Please design the hook that carries a fluid bag inside our cell-treatment instrument. The bag is up to 85 mm wide and 28 mm thick, and should hang flat along the left wall by the hole in its top edge.

Take the point where the hook's axis meets the wall's inner face as zero. The wall is 2 mm sheet with an M4 nut fixed in it; the thread ends 4 mm behind zero. A cartridge slides past below the hook, with its edge 31 mm from the wall, so nothing may reach that far.

Count on 3 N downward, 12 mm out from the wall. The bag must not slip off when the user tugs at its tube. The surface is wiped daily with 70% ethanol. Yearly need: 300.

The wall already offers an M4 thread, so a 4 mm wire can be stud and hook in one. It is stainless steel 304, threaded, bent once and powder-coated.

The stud reaches 4 mm behind the wall's face and uses the whole nut. A lock nut on the inner face holds the hook with its tip upward, wherever the thread happens to end.

The wire runs straight for 12 mm. That is close to the middle of a 28 mm bag, so the bag hangs nearly plumb beside the wall. Then the wire turns up by 60 degrees and goes on for 8 mm, which lifts the tip's centre about 10 mm above that of the straight run and keeps the bag on. The tip ends 23 mm from the wall, 8 mm short of the cartridge's edge.

Strength doesn't decide the wire: at the thread's 3.1 mm root, 3 N at 12 mm gives about 12 MPa. The bend's radius is 6 mm at the wire's centre.

The part in CadQuery (millimetres):

```python
"""Bag hook."""

from math import cos, radians, sin
import cadquery as cq

T = 2
HOOK_D = 4

HOOK_STUD, HOOK_RUN, HOOK_R, HOOK_ANGLE, HOOK_TIP = T + 2, 12, 6, 60, 8

# Straight runs with a bend of the given radius at the corner.
path = (
    cq.Workplane("YZ")
    .moveTo(0, -HOOK_STUD)
    .lineTo(0, HOOK_RUN)
    .tangentArcPoint((HOOK_R * (1 - cos(radians(HOOK_ANGLE))), HOOK_R * sin(radians(HOOK_ANGLE))))
    .polarLine(HOOK_TIP, 90 - HOOK_ANGLE)
)

result = cq.Workplane("XY").workplane(offset=-HOOK_STUD).circle(HOOK_D / 2).sweep(path)
```
